This is the front end of a 60 mm servo motor: it bolts to the machine and holds the front bearing, 50,000 times a year. Measured rearward from the mounting face, it needs a 60 mm square face with four M5 screws on a 70 mm circle, a 50 h7 pilot 3 mm high, passage for a 17 mm shaft, and a sliding seat for a 17 × 35 × 10 bearing from 1.5 to 11.5 mm, with a wave washer (34.6 outside, 1.7 fitted, 60 N) ahead of it; an aluminium body with a 53 mm bore, to be sealed to IP55, meets it at 9 mm, and resin starts at 12.3 mm. Four M3 screws arrive from the rear on a 60 mm circle, 30° either side of the cable axis, with tips at 2 mm, a 2 mm dowel stands 2.5 mm out of the body at radius 29.3 and 20°, and the bearing carries 359 N radially while the motor gives 3.8 N m.

The flange needs a stiff bearing seat that is true to the pilot, at a volume that pays for a die. I cast it in A380 with 0.5 mm of stock on the outer faces that are then turned true.

- The bearing's bore is 35.01 mm, so the outer ring can slide under the washer. It runs on to 0.2 mm ahead of the mounting face to house the washer.
- The shaft hole is 18 mm, a gap of 0.5 mm all round.
- A 52.97 mm spigot, 3 mm long, centres the body. Its groove, 1.3 wide and 0.75 deep, squeezes a 1 mm O-ring by 23%.
- Eight pockets between 2.5 mm ribs hollow the ring round the bearing, so that the casting has no thick mass there to shrink and turn porous.
- The corners are 7 mm thick under the M5 heads and 9 mm under the body. The M3 screws engage 7 mm of thread.
- The dowel's hole is 2.2 mm: the dowel only sets the angle, and the spigot centres.

The part in CadQuery (millimetres):

```python
"""Front flange."""

import math
import cadquery as cq

LEAD_IN = 0.5  # chamfer on the pilot and the bearing's bore
STOCK = 0.5  # left on cast faces that are turned, except in the bores
DRAFT = 1  # degrees, on outer walls
CORE_DRAFT = 3  # degrees, on the cores of die castings
M3 = 3
M3_SINK = 3.6
FRAME = 60
MOUNT_PCD, MOUNT_HOLE, MOUNT_EDGE = 70, 5.8, 0.2  # standard 60 mm servo flange, for M5
RELIEF = 4.8  # from a mounting hole's axis to the flanks of its corner relief
RELIEF_R = 4
LEDGE_LEAN, WALL_LEAN = 5, 22  # the two flanks of a relief
EDGE_R = 0.6
SCREW_PCD = 60
FRAME_SCREW_ANGLES = (30, 150, 210, 330)
COVER_SCREW_ANGLES = (60, 120, 240, 300)
SPIGOT_H, SPIGOT_PLAY, SPIGOT_EDGE = 3, 0.03, 0.3
SEAL_LAND, SEAL_GROOVE_W, SEAL_GROOVE_H = 0.8, 1.3, 0.75  # the cord is squeezed 23% and fills 79% of the groove
DOWEL_R = 29.3
DOWEL_ANGLE = 20
DOWEL_HOLE = 2.2
DOWEL_HOLE_L = 3
FLANGE_T, FLANGE_R = 7, 4
BODY_Z = 9
PILOT_D, PILOT_H = 49.99, 3  # 50 h7
SHAFT_HOLE = 18
HUB_Z = BODY_Z + SPIGOT_H
FLANGE_POCKET_IN, FLANGE_POCKET_OUT, FLANGE_POCKET_Z = 20, 24.2, 3
FLANGE_POCKETS, RIB, FLANGE_CORE_D = 8, 2.5, 2.3
FRONT_BEARING = (17, 35, 10, 22.8)  # 6003-2RZ
FRONT_BEARING_Z = 1.5
SEAT_FIT = 0.01
WAVE_H = 1.7
WAVE_Z = FRONT_BEARING_Z - WAVE_H
FRONT_BORE = 53
HUB_D = FRONT_BORE - SPIGOT_PLAY


def tan(degrees):
    return math.tan(math.radians(degrees))


def polar(radius, degrees):
    """The point at a radius and an angle."""
    return (radius * math.cos(math.radians(degrees)), radius * math.sin(math.radians(degrees)))


MOUNT = polar(MOUNT_PCD / 2, 45)[0]
MOUNT_HOLES = [polar(MOUNT_PCD / 2, 45 + 90 * k) for k in range(4)]
FRAME_SCREWS = [polar(SCREW_PCD / 2, a) for a in FRAME_SCREW_ANGLES]
COVER_SCREWS = [polar(SCREW_PCD / 2, a) for a in COVER_SCREW_ANGLES]
DOWEL = polar(DOWEL_R, DOWEL_ANGLE)


def rounded(corners):
    """A polygon from corners (x, y, radius)."""
    shape = cq.Sketch().face(cq.Wire.makePolygon([cq.Vector(x, y, 0) for x, y, _ in corners], close=True))
    for x, y, radius in corners:
        shape = shape.reset().vertices(cq.selectors.NearestToPointSelector((x, y, 0))).fillet(radius)
    return shape.reset()


def outline(inset=0.0, edge=EDGE_R, hollow=RELIEF_R):
    """The motor's section: a square whose corners are relieved for the mounting screws."""
    side, reach = FRAME / 2 - inset, RELIEF + inset
    ledge, wall = polar(1, 90 - LEDGE_LEAN), polar(1, WALL_LEAN)
    out, cross = side - MOUNT, wall[0] * ledge[1] - wall[1] * ledge[0]
    quarter = [
        (side, MOUNT - (reach + out * ledge[0]) / ledge[1], edge),
        (MOUNT - reach * (ledge[1] - wall[1]) / cross, MOUNT - reach * (wall[0] - ledge[0]) / cross, hollow + inset),
        (MOUNT - (reach + out * wall[1]) / wall[0], side, edge),
    ]
    half = quarter + [(-x, y, r) for x, y, r in reversed(quarter)]
    return rounded(half + [(-x, -y, r) for x, y, r in half])


def kidneys(inner, outer, count, rib):
    """Pockets in a ring, between radial ribs of which the first lies on +x."""
    return (
        cq.Sketch()
        .circle(outer)
        .circle(inner, mode="s")
        .parray(inner, 0, 360, count)
        .rect(outer, rib, mode="s")
        .reset()
        .vertices()
        .fillet(1.5)
        .reset()
    )


def turned(corners):
    """A round piece, from the corners (radius, z) of its half section."""
    return cq.Workplane("XZ").polyline(corners).close().revolve(360, (0, 0, 0), (0, 1, 0))


def drilled(d, depth):
    """A blind hole that goes down from z = 0 and ends in the drill's point."""
    return turned([(0, 0), (0, -depth - d / 2 / tan(59)), (d / 2, -depth), (d / 2, 0)])


def spigot_side(d, end, inward):
    """Corners (radius, z) of a spigot with its O-ring's groove, from its end at z = end to its shoulder; inward is +1 or -1."""
    r, root = d / 2, d / 2 - SEAL_GROOVE_H
    side = [(r - SPIGOT_EDGE, 0), (r, SPIGOT_EDGE), (r, SEAL_LAND), (root, SEAL_LAND), (root, SEAL_LAND + SEAL_GROOVE_W), (r, SEAL_LAND + SEAL_GROOVE_W), (r, SPIGOT_H)]
    return [(radius, end + inward * z) for radius, z in side]


def flange_casting():
    front, back, hub_end = -STOCK, BODY_Z + STOCK, HUB_Z + STOCK
    plate = (
        cq.Workplane("XY", origin=(0, 0, front))
        .placeSketch(cq.Sketch().rect(FRAME, FRAME).vertices().fillet(FLANGE_R).reset())
        .extrude(FLANGE_T - front, taper=DRAFT)
    )
    body = (
        cq.Workplane("XY", origin=(0, 0, FLANGE_T))
        .placeSketch(outline((FLANGE_T - front) * tan(DRAFT) + 0.1))
        .extrude(back - FLANGE_T, taper=DRAFT)
    )
    hub = (
        cq.Workplane("XY", origin=(0, 0, -PILOT_H - STOCK))
        .circle(HUB_D / 2 + STOCK)
        .extrude(hub_end + PILOT_H + STOCK)
    )
    pockets = (
        cq.Workplane("XY", origin=(0, 0, hub_end))
        .placeSketch(kidneys(FLANGE_POCKET_IN, FLANGE_POCKET_OUT, FLANGE_POCKETS, RIB))
        .extrude(-(hub_end - FLANGE_POCKET_Z), taper=CORE_DRAFT)
    )
    # cores in the thick corners
    cores = (
        cq.Workplane("XY", origin=(0, 0, back))
        .pushPoints(COVER_SCREWS)
        .circle((FLANGE_CORE_D + 1) / 2)
        .extrude(-(back - FLANGE_POCKET_Z), taper=2 * DRAFT)
    )
    return (
        plate.union(body)
        .union(hub)
        .cut(pockets)
        .cut(cores)
        .edges()
        .filter(lambda e: abs(e.Center().z - FLANGE_POCKET_Z) < 0.01)
        .fillet(0.8)
    )


pilot, bore, hole = PILOT_D / 2, (FRONT_BEARING[1] + SEAT_FIT) / 2, SHAFT_HOLE / 2
outside = [(hole, -PILOT_H), (pilot - LEAD_IN, -PILOT_H), (pilot, LEAD_IN - PILOT_H), (pilot, 0), (FRAME, 0), (FRAME, BODY_Z), *reversed(spigot_side(HUB_D, HUB_Z, -1))]
inside = [(bore + LEAD_IN, HUB_Z), (bore, HUB_Z - LEAD_IN), (bore, WAVE_Z), (hole, WAVE_Z)]
flange = flange_casting().intersect(turned(outside + inside))

front_face = cq.Workplane(cq.Plane(origin=(0, 0, 0), xDir=(1, 0, 0), normal=(0, 0, -1)))
flange = (
    flange.copyWorkplane(front_face)
    .pushPoints(MOUNT_HOLES)
    .cskHole(MOUNT_HOLE, MOUNT_HOLE + 2 * MOUNT_EDGE, 90)
)
flange = flange.copyWorkplane(front_face).pushPoints(FRAME_SCREWS).cskHole(M3, M3_SINK, 90)
flange = flange.cut(drilled(DOWEL_HOLE, DOWEL_HOLE_L).translate((*DOWEL, BODY_Z)))

result = flange
```
